Four return springs in a breaker's drive each need a fixed point on the same side plate, which is 5 mm thick and has a reamed 5 mm hole for each. From the plate's inner face, their hooks lie at 16, 27, 34 and 35.5 mm; the wire is 1.1 mm, or 0.8 mm at 34, and the smallest hook eye is 6.4 mm inside. The farthest spring pulls square to the post with up to 23 N, and no hook may wander more than 2 mm along it as the levers move. One design should serve all four places, which makes 2,400 a year, inside a closed box at -40 to +40 °C.

One post with a groove for every hook position replaces four different pins. The grooves at 16 and 27 mm are 1.5 mm wide. The hooks at 34 and 35.5 mm share one of 2.7 mm, from 33.5 to 36.2 mm. All are 0.5 mm deep, enough to keep a 1.1 mm wire in place. The limit on wander sets the width of the shared groove: two grooves of 1.5 mm would run together into one of 3 mm, in which the 0.8 mm wire could move 3 - 0.8 = 2.2 mm, 0.2 mm too far. The 2.7 mm groove leaves the thin wire 1.9 mm and still takes both hooks at their places.

The body is 6 mm in diameter, so that it passes through the smallest hook eye of 6.4 mm. It ends 3 mm beyond the last hook position, at 38.5 mm.

At the plate it steps down to a 5.03 mm seat, pressed into the reamed hole up to the shoulder. This is the weakest section: 23 N x 35.5 mm = 0.82 N m gives about 65 MPa, which C45 carries easily.

The post is turned from bar. Being slender, it is held by the tailstock while the grooves are cut. Zinc plating suits the dry box.

The part in build123d (millimetres):

```python
"""Long post."""

from math import acos, atan2, cos, degrees, dist, radians, sin, tan
from build123d import *

def polar(r, angle, at=(0, 0)):
    return (at[0] + r * cos(radians(angle)), at[1] + r * sin(radians(angle)))


def beside(at, angle, along, left):
    """The point so far along a direction, and so far to its left."""
    return polar(left, angle + 90, polar(along, angle, at))


def heading(a, b):
    return degrees(atan2(b[1] - a[1], b[0] - a[0])) % 360


PRESS = 0.03  # of a stud in a reamed hole
END_PLAY = 0.5
HAND = (-20, 276)
CHARGE = (62, 118)
FLAG = (8, 124)
HAND_CLOSE = -12
PLATE_T = 5
LEFT_X, RIGHT_X = 255, 398  # inner faces of the side plates
BUSH_FLANGE = 1
CAM = (-36, 122)
CAM_X = 294
CAM_T = 12
MAIN_LEVER_X = CAM_X + CAM_T / 2
RETURN_SPRING = dict(wire=0.8, outer=8, active_coils=18, free_length=30, fitted_length=43)  # 8 N
LONG_RETURN_SPRING = dict(wire=1.1, outer=9.5, active_coils=20, free_length=37, fitted_length=55)  # 23 N
HOOK_NECK_D = 2.8
HOOK_OUT = 5
SPRING_POST_D = 5
LATCH_HOOK_OUT = 6
RETURN_SPAN, LONG_RETURN_SPAN = (spring["fitted_length"] - spring["wire"] - (HOOK_NECK_D + SPRING_POST_D) / 2 for spring in (RETURN_SPRING, LONG_RETURN_SPRING))
RATCHET_X = 368
RATCHET_T = 14
RATCHET_R = 46
HOLD_TOOTH, DRIVE_TOOTH = 78, 306  # where the tooth faces stand that the pawls take
SHROUD_T = 4
DRIVE_PAWL_X = RATCHET_X + 1
HOLD_PAWL_X = RATCHET_X + SHROUD_T + 1
PAWL_T = 8
HOLD_TIP = polar(RATCHET_R - 2, HOLD_TOOTH + 3, CAM)  # the centre of its nose
DRIVE_TIP = polar(RATCHET_R - 1.3, DRIVE_TOOTH + 5, CAM)  # it rests 2 degrees further back, to be sure to drop in; a stroke feeds two teeth
HOLD_PIVOT = polar(40, 152, HOLD_TIP)
CHARGE_ARM_X = 387
CHARGE_ARM_R = 26
CHARGE_ARM_AT = 292
CHARGE_HEEL = 18
DRIVE_PIVOT = polar(CHARGE_ARM_R, CHARGE_ARM_AT, CHARGE)
FEELER_X = RATCHET_X + RATCHET_T + 1
FEELER_HEEL_T = 4
PAWL_HOOK = (28, 3)
ROLLER_W = 8
STOP_ROLLER_R = 32
PROP_X, PROP_W, PROP_HEEL = 358, 12, 26
DOG_PLAY = 6  # degrees of the hand shaft, in which the interlock rod goes into the sector before the prop is touched
PROP_SWING = HAND_CLOSE + DOG_PLAY
STOP_AT = heading(CAM, HAND) + degrees(acos(STOP_ROLLER_R / dist(CAM, HAND)))  # the stop roller, charged
PROP_AT = STOP_AT + 90
STOP_D = 10
PROP_STOPS = [beside(HAND, PROP_AT + swing, 66, s * (PROP_W + STOP_D) / 2) for s, swing in ((1, 0), (-1, PROP_SWING - 3))]
DOG_R = 36
CLOSING_PAWL_L = 26
CLOSING_PAWL_T = 5
CLOSING_PAWL_AT = PROP_AT + DOG_PLAY + 90
CLOSING_PIVOT = beside(HAND, CLOSING_PAWL_AT, -CLOSING_PAWL_L, -DOG_R)
CLOSING_PAWL_HOOK = polar(dist(HAND, PROP_STOPS[0]) - RETURN_SPAN, heading(HAND, PROP_STOPS[0]) - CLOSING_PAWL_AT, (CLOSING_PAWL_L, DOG_R))
LATCH = (52, 216)
LATCH_X = MAIN_LEVER_X + 12
LATCH_W = 18
LATCH_TAIL = 60
LATCH_HEEL = 24
LATCH_HEEL_AT = -20
TRIP_AT = 86
TRIP = polar(LATCH_TAIL + 0.02, TRIP_AT, LATCH)
PADDLE_T = 6
PADDLE_HUB_L = 19
HEEL_R = 16
TRIP_PADDLE_AT, CLOSE_PADDLE_AT = 171, 180 - HAND_CLOSE
COIL_PADDLE_X, FINGER_X = LEFT_X + BUSH_FLANGE + END_PLAY, PROP_X - END_PLAY - PADDLE_HUB_L
CLOSING_PAWL_X = PROP_X - END_PLAY - PADDLE_T - CLOSING_PAWL_T - 0.2
HOOK_PINS = {name: (face + side * HOOK_OUT, side, at, way) for name, face, side, at, way in [
    ("closing pawl", CLOSING_PAWL_X, -1, beside(CLOSING_PIVOT, CLOSING_PAWL_AT, *CLOSING_PAWL_HOOK), heading(HAND, PROP_STOPS[0])),
    ("hand", COIL_PADDLE_X + PADDLE_HUB_L - PADDLE_T, -1, polar(-HEEL_R, CLOSE_PADDLE_AT, HAND), 275),
    ("trip", FINGER_X + PADDLE_HUB_L, 1, polar(HEEL_R, TRIP_PADDLE_AT, TRIP), TRIP_PADDLE_AT + 90),
    ("prop", PROP_X + ROLLER_W, 1, polar(PROP_HEEL, PROP_AT - 90, HAND), PROP_AT),
    ("holding pawl", HOLD_PAWL_X + PAWL_T, 1, polar(HEEL_R, heading(HOLD_TIP, HOLD_PIVOT), HOLD_PIVOT), heading(HOLD_TIP, HOLD_PIVOT) - 60),
    ("driving pawl", DRIVE_PAWL_X, -1, beside(DRIVE_PIVOT, heading(DRIVE_PIVOT, DRIVE_TIP), *PAWL_HOOK), heading(DRIVE_PIVOT, DRIVE_TIP) - 90),
    ("charge", CHARGE_ARM_X, -1, polar(-CHARGE_HEEL, CHARGE_ARM_AT, CHARGE), 162),
    ("flag", FEELER_X + FEELER_HEEL_T, 1, polar(HEEL_R, 0, FLAG), -90)]}
LATCH_HOOK = polar(LATCH_HEEL, LATCH_HEEL_AT, LATCH)
RETURNS = {**HOOK_PINS, "latch": (LATCH_X + LATCH_W / 2 + LATCH_HOOK_OUT, 1, LATCH_HOOK, 88)}
LONG_POSTS = ("prop", "trip", "driving pawl", "charge")
CUT = Mode.SUBTRACT


def outline(corners):
    """A face through corners (x, y) or (x, y, radius)."""
    edges, ends = [], []
    for before, here, after in zip([corners[-1], *corners], corners, [*corners[1:], corners[0]]):
        p = Vector(here[:2])
        if len(here) < 3:
            ends.append((p, p))
            continue
        a, b = (Vector(before[:2]) - p).normalized(), (Vector(after[:2]) - p).normalized()
        half = acos(a.dot(b)) / 2
        ends.append((p + a * (here[2] / tan(half)), p + b * (here[2] / tan(half))))
        edges.append(Edge.make_three_point_arc(ends[-1][0], p + (a + b).normalized() * (here[2] / sin(half) - here[2]), ends[-1][1]))
    edges += [Edge.make_line(a[1], b[0]) for a, b in zip(ends, [*ends[1:], ends[0]]) if (a[1] - b[0]).length > 1e-6]
    return Face(Wire(edges))


def turn(profile, mode=Mode.ADD, place=Location()):
    """Revolves corners (r, z) or (r, z, radius) about z."""
    revolve(place * (Plane.XZ * outline(profile)), Axis.Z.located(place), mode=mode)


def ring(bore, outside, z0, z1, mode=Mode.ADD):
    turn([(bore / 2, z0), (outside / 2, z0), (outside / 2, z1), (bore / 2, z1)], mode)


def bar(d, z0, z1, edge=0.5):
    """A round bar, chamfered at both ends."""
    turn([(0, z0), (d / 2 - edge, z0), (d / 2, z0 + edge), (d / 2, z1 - edge), (d / 2 - edge, z1), (0, z1)])


def shouldered(d, length, seat_d, necks=(), fit=PRESS):
    """A post that goes into a plate as far as its shoulder at z = 0; each neck, given by its two ends, keeps the hook of a return spring."""
    with BuildPart() as post:
        bar(seat_d + fit, -PLATE_T, 1, 0.3)
        turn([(0, 0), (d / 2, 0), (d / 2, length - 0.3), (d / 2 - 0.3, length), (0, length)])
        for z0, z1 in necks:
            ring(SPRING_POST_D, 2 * d, z0, z1, CUT)
    return post.part


names = LONG_POSTS

hooks = sorted(min(abs(RETURNS[name][0] - face) for face in (LEFT_X, RIGHT_X)) for name in names)

necks = [*((z - 0.75, z + 0.75) for z in hooks[:2]), (hooks[2] - 0.5, hooks[3] + 0.7)]  # the far two places share a neck, in which the thin wire can wander 1.9

result = shouldered(SPRING_POST_D + 1, max(hooks) + 3, SPRING_POST_D, necks)
```
